A wire bundle, 4.5 mm thick with ferrules on its leading end, has to pass through the middle of a motor that spins at 3000 rpm. Design the tube that shields it. The tube turns slowly with the gear's output and also drives the output's position sensor, so it mustn't slip or run out of true.

From the output's front face, measured rearward: the output has a 12.5 mm bore from 0 to 10.5 mm. The motor's shaft, bored 14 mm, spins round the tube from 26 to 97.4 mm. A ball bearing 12 × 18 × 4 mm supports the tube from 98 to 102 mm. The sensor's magnet ring, with an 11.98 mm bore, follows up to 105 mm and must pull off for service.

The load is only the bundle's twist. It enters through a slit rubber bush for a 10 mm bore, squeezed between bundle and tube from 0.5 to 8.5 mm. Grease is present at the front; a lip seal for a 13 mm shaft sits on the tube from 24 to 26 mm and presses on the end of the motor's shaft, so that no grease runs through. 300 a year.

The tube lives between a bundle that wants room and a shaft that must not touch it. I turn it from 6061: 13 mm outside, which leaves 0.5 mm all round in the shaft, and 10 mm inside, more than twice the bundle. The wall is 1.5 mm.

It is fixed by a press fit in the output: 12.54 mm in a 12.5 mm bore, over 10 mm of length. The full 13 mm begins right behind and forms a shoulder, so the tube is pressed in from the rear until it stops, and its length to the sensor is right without measuring.

At the rear it steps down to 12.008 mm for 7 mm. This one journal takes the bearing against a second shoulder and then the magnet ring, with a light press that still lets the ring come off. The bore's ends are chamfered by 0.3 mm to protect the wires.

The model, in build123d:

```python
"""Cable tube 20. Its axis is z; the output's front face is at z = 12, and rearward is -z."""

import math
from types import SimpleNamespace as Sizes
from build123d import *

DRIVE_BOARD = dict(board=67, board_hole=9, pillar_circle=60, plugs=49.6, motor_circle=59, motor_plug=(12, 20), terminal=(-26, 0, 5), socket=(6, -17, 4),
                   peg=3, pegs=[(4.2, 17)], harness=4.5, core=1.5, terminal_pitch=3.5)
WRIST_BOARD = dict(board=52, board_hole=8, pillar_circle=46, plugs=36, motor_circle=39, motor_plug=(9, 14), terminal=(-18.5, 0, 3.5), socket=(0, -13.4, 3.5),
                   peg=1.7, pegs=[(-3.4, 10.9), (-3.4, 15.9)], harness=3.5, core=1.2, terminal_pitch=2.5)
BIG = Sizes(
    name="25", outside=104, pilot=84, flange=100, flange_h=6, band=10.5, bolt=4, bolt_circle=92, bolt_length=14, dowel=3, dowel_length=10,
    output=70, out_bolt=6, out_circle=52, out_length=20, out_dowel=4, floor=10, gear=34, cup=31, wave_h=12, spigot=64, spigot_h=3, oring=66,
    tie=4, tie_circle=76, tie_length=60, stator=68, stator_h=31, rotor=40, seat=28.5, bearing=(25, 37, 7), seal=(24, 32, 4), web=1.5,
    shaft_bore=17.5, tube=16, tube_bore=13, tube_bearing=(15, 21, 4), tube_seal_grip=0.5, brake=68, brake_h=16, brake_bolt=3, brake_circle=60, brake_length=30, encoder=40, encoder_h=8, ear_h=8,
    lead=5, lead_circle=61, lead_slot=3, pillar=15, **DRIVE_BOARD)
MID = Sizes(
    name="20", outside=88, pilot=70, flange=84, flange_h=5, band=8.5, bolt=3, bolt_circle=77, bolt_length=12, dowel=3, dowel_length=10,
    output=58, out_bolt=5, out_circle=42, out_length=16, out_dowel=4, floor=8, gear=28, cup=25.5, wave_h=10, spigot=52, spigot_h=3, oring=54,
    tie=3, tie_circle=62.5, tie_length=50, stator=56, stator_h=20, rotor=33, seat=23.5, bearing=(20, 32, 7), seal=(19, 27, 4), web=1.5,
    shaft_bore=14, tube=13, tube_bore=10, tube_bearing=(12, 18, 4), tube_seal_grip=0.4, brake=48, brake_h=12, brake_bolt=3, brake_circle=41, brake_length=25, encoder=36, encoder_h=8, ear_h=8,
    lead=4, lead_circle=49.6, lead_slot=3, pillar=25, **DRIVE_BOARD)
SMALL = Sizes(
    name="14", outside=70, pilot=54, flange=66, flange_h=4.5, band=7.5, bolt=2.5, bolt_circle=60, bolt_length=10, dowel=2.5, dowel_length=8,
    output=42, out_bolt=3, out_circle=24, out_length=12, out_dowel=2, floor=6, gear=21, cup=20.5, wave_h=7, spigot=36, spigot_h=2, oring=39,
    tie=2.5, tie_circle=47.5, tie_length=40, stator=42, stator_h=14, rotor=24, seat=17.5, bearing=(15, 24, 5), seal=(14, 20, 3), web=1,
    shaft_bore=10, tube=9, tube_bore=6, tube_bearing=(8, 12, 2.5), tube_seal_grip=0.3, brake=36, brake_h=8, brake_bolt=2, brake_circle=30, brake_length=16, encoder=27, encoder_h=6, ear_h=4,
    lead=3, lead_circle=36, lead_slot=2.5, pillar=16, **WRIST_BOARD)
JOINT_GAP = 1
PILOT_DEPTH = 2.5
THIN_GRIP = 0.008
SHIELD_SPIGOT = 2
BRAKE_PILOT = 2
TUBE_STEP, TUBE_GRIP, RING_GRIP, RING_H = 0.5, 0.04, 0.02, 2.5  # the tube steps down to its press fit in the reducer's output
for _j in (BIG, MID, SMALL):
    _j.link = _j.band + JOINT_GAP  # where the next link begins
    _j.face = _j.link + PILOT_DEPTH  # the reducer's output face
    _j.nose = _j.spigot_h - _j.gear  # front of the motor housing's spigot
    _j.tip = _j.nose + 1 + _j.wave_h  # front of the rotor shaft
    _j.diaphragm = _j.nose + 1 + _j.cup  # bottom of the flexspline's cup
    _j.front_bearing = _j.nose - _j.seal[2] - _j.web
    _j.room = _j.front_bearing - _j.bearing[2]
    _j.iron = _j.room - 1.5  # front of the stator
    _j.rear_bearing = _j.iron - _j.stator_h - 1
    _j.rear = _j.rear_bearing - SHIELD_SPIGOT  # rear of the motor housing
    _j.shield = _j.rear_bearing - _j.bearing[2] - _j.web - 1.5  # the brake's seat in the end shield
    _j.back = _j.shield - BRAKE_PILOT  # rear of the end shield
    _j.reader = _j.shield - _j.brake_h
    _j.tube_shoulder = _j.reader - _j.encoder_h + _j.tube_bearing[2]  # front of the tube's bearing
    _j.tail = _j.tube_shoulder + 0.6  # rear of the rotor shaft
    _j.tube_end = _j.reader - _j.encoder_h - 0.5 - RING_H
    _j.motor_ring, _j.output_ring = _j.seal[0] - 2, _j.tube_bearing[0] - RING_GRIP  # bores of the encoders' rings
    _j.on_brake = _j.brake > _j.pillar_circle  # the pillars stand on the brake, not beside it
    _j.deck = (_j.reader if _j.on_brake else _j.back) - _j.pillar  # underside of the drive board


def moved_in(corners, by):
    """Corners (u, v, radius) of an outline whose sides are each moved inward by one distance, or by one of a list."""
    n, out = len(corners), []
    by = by if isinstance(by, (list, tuple)) else [by] * n
    way = math.copysign(1, sum(a[0] * b[1] - a[1] * b[0] for a, b in zip(corners, [*corners[1:], corners[0]])))
    for k, (u, v, r) in enumerate(corners):
        a, b = (Vector(q[0] - p[0], q[1] - p[1]).normalized() for p, q in ((corners[k - 1], corners[k]), (corners[k], corners[(k + 1) % n])))
        turn = a.X * b.Y - a.Y * b.X
        shift = (b * by[k - 1] - a * by[k]) * (way / turn)
        out.append((u + shift.X, v + shift.Y, r and max(r - math.copysign(1, turn * way) * (by[k - 1] + by[k]) / 2, 0.5)))
    return out


def outline(corners, inset=0, plane=Plane.XY):
    """A sketch from corners (u, v) or (u, v, radius)."""
    corners = [(*c, 0)[:3] for c in corners]
    corners = moved_in(corners, inset) if inset else corners
    with BuildSketch(plane) as sketch:
        Polygon(*[c[:2] for c in corners], align=None)
        for u, v, r in corners:
            if r:
                fillet(sketch.vertices().sort_by_distance((u, v, 0))[0], r)
    return sketch.sketch


def turned(profile, plane=Plane.XY, mode=Mode.ADD):
    """Revolves corners (r, z) or (r, z, radius) about a plane's normal."""
    side = Plane(plane.origin, x_dir=plane.x_dir, z_dir=-plane.y_dir)
    return revolve(outline(profile, plane=side), Axis(plane.origin, plane.z_dir), mode=mode)


def tube_front(j):
    return j.face - 0.5


def tube_profile(j):
    """From each end to its shoulder: the seat in the reducer's output, and that of bearing and encoder ring."""
    r, seat, journal = j.tube / 2, (j.tube - TUBE_STEP + TUBE_GRIP) / 2, (j.tube_bearing[0] + THIN_GRIP) / 2
    front = [(seat - 0.3, tube_front(j)), (seat, tube_front(j) - 0.3), (seat, j.diaphragm), (r, j.diaphragm)]
    rear = [(journal - 0.3, j.tube_end), (journal, j.tube_end + 0.3), (journal, j.tube_shoulder), (r, j.tube_shoulder)]
    return front, rear


j = MID

bore, end, (front, rear) = j.tube_bore / 2, tube_front(j), tube_profile(j)
with BuildPart() as part:
    turned([(bore + 0.3, end), *front, *rear[::-1], (bore + 0.3, j.tube_end), (bore, j.tube_end + 0.3), (bore, end - 0.3)])

result = part.part
```
